Belts and pulleys run along the left flank of a combine. Design the upper guard panel over them, which a mechanic takes off daily.

Datum: x from the rear edge of the panel in front, height from the top edge of the skirt below, depth inward from the faces of the mounting posts.
- Two upright 8 mm pins at x = 247 and 1,807, depth 48.5, tops at height 520.
- M8 thread for a hand knob at x = 1,737, height 318. A plain post at x = 347, height 43. All posts end at depth 0.
- Moving parts and bolt heads come to within 18 mm of depth 0.
- Above, a fixed ledge begins at depth 115.5, height 513. At the rear, the machine's wall lies at depth 156.
- Belts must be covered from x = 10 to 1,900, from the side, above and behind.
- One person, no tools. Rain, dust.
- 100 a year.

Guided by the pins and locked by one knob, the panel comes off in two moves: undo the knob, lift by about 12 mm. It is one sheet of 1.5 mm DC01, laser-cut, folded and powder-coated, 1,921 x 510 mm and about 15 kg.

The top is folded in by 112 mm, which roofs the belts and stops 5 mm short of the ledge. Two 9 mm holes in this fold drop over the 8 mm pins, which stand 10 mm through when the panel rests on the skirt. The rear is folded in by 152 mm and closes the end, 5.5 mm from the wall. Front and bottom have 15 mm folds, only for stiffness and a safe edge.

The pins have no shoulder: with the knob undone, the panel sinks 3 mm on to the skirt. A round 9 mm knob hole would then lie 3 mm below its M8 thread, with only 0.5 mm of play, and the knob couldn't be started unless the panel were held up. So this hole is an upright slot of 9 x 12 mm, drawn 3 mm upward, and the knob goes in while the skirt carries the panel.

The panel rests on the post faces, and bolt heads stand only 18 mm behind it. A dent deeper than that will touch, so a bent cover has to be straightened before work.

The part in FreeCAD (millimetres):

```python
"""Side cover. x points rearward, y inward and z up, from the machine's origin: the brief's datum lies at x = 353, y = -1060.5, z = 1087."""

import math
import FreeCAD as App
import Part
from FreeCAD import Vector

X, Y, Z = Vector(1, 0, 0), Vector(0, 1, 0), Vector(0, 0, 1)


def at_y(point, y):
    """A point (x, z) of the side view, at that y."""
    return Vector(point[0], y, point[1])


CLEARANCE = {3: 3.4, 4: 4.5, 5: 5.5, 6: 6.6, 8: 9, 10: 11, 12: 13.5, 16: 17.5, 20: 22}
SKIN = 1.5
DECK_Z = 690
SILL_Z = 1600
COVER_Y = -1062
COVER_POSTS = {"side": [(2090, 1405), (700, 1130), (600, 1550), (2160, 1550)]}
COVER_PEG, PEG_INSET = (8, 70), 50  # two pins guide the side cover, and one knob locks it
COVER_PEGS = [Vector(x, COVER_Y + PEG_INSET, z + 22) for x, z in COVER_POSTS["side"][2:]]
COVER_X = (0, 356, 2280)
COVER_Z = (DECK_Z, 1090, SILL_Z)
SEAM = 3


def rect(us, vs):
    return [(us[0], vs[0]), (us[1], vs[0]), (us[1], vs[1]), (us[0], vs[1])]


def strip(reach, height, t, r):
    """The section of a folded sheet, in XY: it runs out along x and turns up along y; r is the inside radius."""
    bend = Vector(reach - r - t, r + t, 0)
    diagonal = Vector(math.sqrt(0.5), -math.sqrt(0.5), 0)
    a, b = Vector(0, 0, 0), Vector(bend.x, 0, 0)
    c, d = Vector(reach, bend.y, 0), Vector(reach, height, 0)
    e, f = Vector(reach - t, height, 0), Vector(reach - t, bend.y, 0)
    g, h = Vector(bend.x, t, 0), Vector(0, t, 0)
    edges = [
        Part.LineSegment(a, b).toShape(),
        Part.Arc(b, bend + diagonal * (r + t), c).toShape(),
        Part.LineSegment(c, d).toShape(),
        Part.LineSegment(d, e).toShape(),
        Part.LineSegment(e, f).toShape(),
        Part.Arc(f, bend + diagonal * r, g).toShape(),
        Part.LineSegment(g, h).toShape(),
        Part.LineSegment(h, a).toShape(),
    ]
    return Part.Face(Part.Wire(edges))


def pan(face, t, corners, flanges, radius):
    """A rectangular panel with square flanges {edge: height} on all sides. Its outer face lies at y = face, and metal and flanges go along +y.
    The corners run anticlockwise; edge k starts at corner k."""
    spots, count = [at_y(c, face) for c in corners], len(corners)
    ways = [(spots[(k + 1) % count] - spots[k]).normalize() for k in range(count)]
    inset = radius + 2 * t
    inner = [spots[k] + (ways[k] - ways[k - 1]) * inset for k in range(count)]
    panel = Part.Face(Part.makePolygon(inner + [inner[0]])).extrude(Y * t)
    folds = []
    for k, height in flanges.items():
        out, along = Y.cross(ways[k]), ways[k]
        length = (inner[(k + 1) % count] - inner[k]).Length
        fold = strip(inset, height, t, radius).extrude(Z * length)
        fold.Placement = App.Placement(inner[k], App.Rotation(out, Y, along, "XYZ"))
        folds.append(fold)
    return panel.multiFuse(folds).removeSplitter()


cover = pan(COVER_Y, SKIN, rect((COVER_X[1] + SEAM, COVER_X[2]), COVER_Z[1:]), {0: 15, 1: 152, 2: 112, 3: 15}, 2 * SKIN)

# An upright slot: the loose panel sinks by the seam, on to the skirt
knob, half = at_y(COVER_POSTS["side"][0], COVER_Y), CLEARANCE[8] / 2
top = knob + Z * SEAM
slot = Part.Wire([
    Part.Arc(knob - X * half, knob - Z * half, knob + X * half).toShape(),
    Part.LineSegment(knob + X * half, top + X * half).toShape(),
    Part.Arc(top + X * half, top + Z * half, top - X * half).toShape(),
    Part.LineSegment(top - X * half, knob - X * half).toShape(),
])
cover = cover.cut(Part.Face(slot).extrude(Y * SKIN))

for peg in COVER_PEGS:
    cover = cover.cut(Part.makeCylinder(CLEARANCE[8] / 2, COVER_PEG[1], peg, Z))

result = cover
Part.show(result)
```
